The fixed half of a relay's rail clip hooks over the upper lip of a level 35 x 7.5 mm top-hat rail and guides a sprung latch, 11.6 mm wide, that catches the lower one. Heights run from the rail's centre line, depths rearward from the floor of a groove in the heat sink: the groove is 18.6 mm wide with 1.5 mm of room under lips 16.4 mm apart, and has two M3 threads 30 mm up and 4.9 mm to each side; the rail's 1 mm lips start at 12 mm and the panel is at 19.5 mm. The latch needs the groove from 22.4 mm down and a 2.5 mm cross pin held 23.7 mm down and 9.5 mm deep; hanging wires pull the hook with 135 N, the sink runs at 111 °C, and 50,000 feet are needed a year.

A plastic hook would creep on a sink at 111 °C, so the foot is a U of 1.2 mm C45 steel from a progressive die, hardened. Its sides are 12.0 mm apart inside, 0.2 mm clear of the latch on each flank. A recess 35.6 mm high takes the 35 mm rail. The hooks reach 2.3 mm behind the upper lip, and their 15° faces draw it onto the recess floor.

Ears 18.2 mm wide run under the sink's lips, and the upper ear takes the two screws. If the screws alone held the hooks, the 8.4 mm neck below them would bend at 135 x 7 / (8.4 x 1.2² / 6) = 470 MPa. Mild steel would yield; hardened C45 does not.

Two arms reach down past the back to hold the latch's pin. They start 6 mm deep, so that the lower ear can be cut from the same blank.

CAD program (FreeCAD, mm):

```python
"""Rail foot."""

from math import radians, tan

import FreeCAD as App
import Part
from FreeCAD import Vector

M3_CLEAR = 3.4
CORNER_R = 0.5  # corners of stamped outlines
SINK_H = 90
CLIP_T, CLIP_R, CLIP_W, EAR_W = 1.2, 1.8, 14.4, 18.2
RAIL_EDGE, RAIL_T, RAIL_FLOOR, RECESS = 17.5, 1, 12, (-18, 17.6)
HOOK_TIP = 15.2
HOOK_TOP = 17.4
WEDGE = tan(radians(15))
HOOK = [(y, RAIL_FLOOR + RAIL_T + (RAIL_EDGE - y) * WEDGE) for y in (HOOK_TIP, RECESS[1])]
FOOT_ROOT, FOOT_EARS = (-13, 23), [(-21, -14.5), (24.5, 35)]
FOOT_SCREWS = [(-4.9, 30), (4.9, 30)]
FOOT_CHEEK = [(FOOT_ROOT[1], 0), (FOOT_ROOT[1], HOOK_TOP), (HOOK_TIP, HOOK_TOP), *HOOK,
              (RECESS[1], RAIL_FLOOR), (RECESS[0], RAIL_FLOOR), (RECESS[0], 13.8),
              (-27.5, 13.8), (-27.5, 6), (FOOT_ROOT[0], 6), (FOOT_ROOT[0], 0)]
PIN_D = 2.5
PIN_Y = -23.7
PIN_Z = 9.5


def cheek(outline, width):
    """A side of the foot, with the stop pin's hole, as a block across the width."""
    points = [Vector(-width, y, z) for y, z in outline]
    face = Part.Face(Part.makePolygon(points + points[:1]))
    side = face.extrude(Vector(2 * width, 0, 0))

    def at_lip(z):
        return RAIL_FLOOR <= round(z, 2) <= RAIL_FLOOR + RAIL_T

    corners = [e for e in side.Edges
               if e.BoundBox.XLength > width
               and e.CenterOfMass.z > 0.01 and not at_lip(e.CenterOfMass.z)]
    side = side.makeFillet(CORNER_R, corners)
    pin = Part.makeCylinder(PIN_D / 2, 2 * width, Vector(-width, PIN_Y, PIN_Z), Vector(1, 0, 0))
    return side.cut(pin)


def round_bottom(width, bottom, radius):
    """A long block with its two lower edges rounded."""
    block = Part.makeBox(width, SINK_H, HOOK_TOP, Vector(-width / 2, -SINK_H / 2, bottom))
    edges = [e for e in block.Edges
             if e.BoundBox.YLength > SINK_H / 2 and e.CenterOfMass.z < bottom + 0.01]
    return block.makeFillet(radius, edges)


def channel(width, side):
    """A strip bent to a U, with both sides cut to an outline."""
    outer = round_bottom(width, 0, CLIP_R + CLIP_T)
    inner = round_bottom(width - 2 * CLIP_T, CLIP_T, CLIP_R)
    return outer.cut(inner).common(side)


def clip_back(width, span, ears):
    """The flat of a U between its bends, with ears that run under the sink's lips."""
    flat = width - 2 * (CLIP_T + CLIP_R)
    back = Part.makeBox(flat, span[1] - span[0], CLIP_T, Vector(-flat / 2, span[0], 0))
    for low, high in ears:
        ear = Part.makeBox(EAR_W, high - low, CLIP_T, Vector(-EAR_W / 2, low, 0))
        corners = [e for e in ear.Edges if e.BoundBox.ZLength > CLIP_T / 2]
        back = back.fuse(ear.makeFillet(1, corners))
    return back.removeSplitter()


def foot_back():
    back = clip_back(CLIP_W, (FOOT_EARS[0][0], FOOT_EARS[1][1]), FOOT_EARS)
    for x, y in FOOT_SCREWS:
        back = back.cut(Part.makeCylinder(M3_CLEAR / 2, CLIP_T, Vector(x, y, 0)))
    return back


foot = foot_back().fuse(channel(CLIP_W, cheek(FOOT_CHEEK, CLIP_W))).removeSplitter()

result = foot
Part.show(result)
```
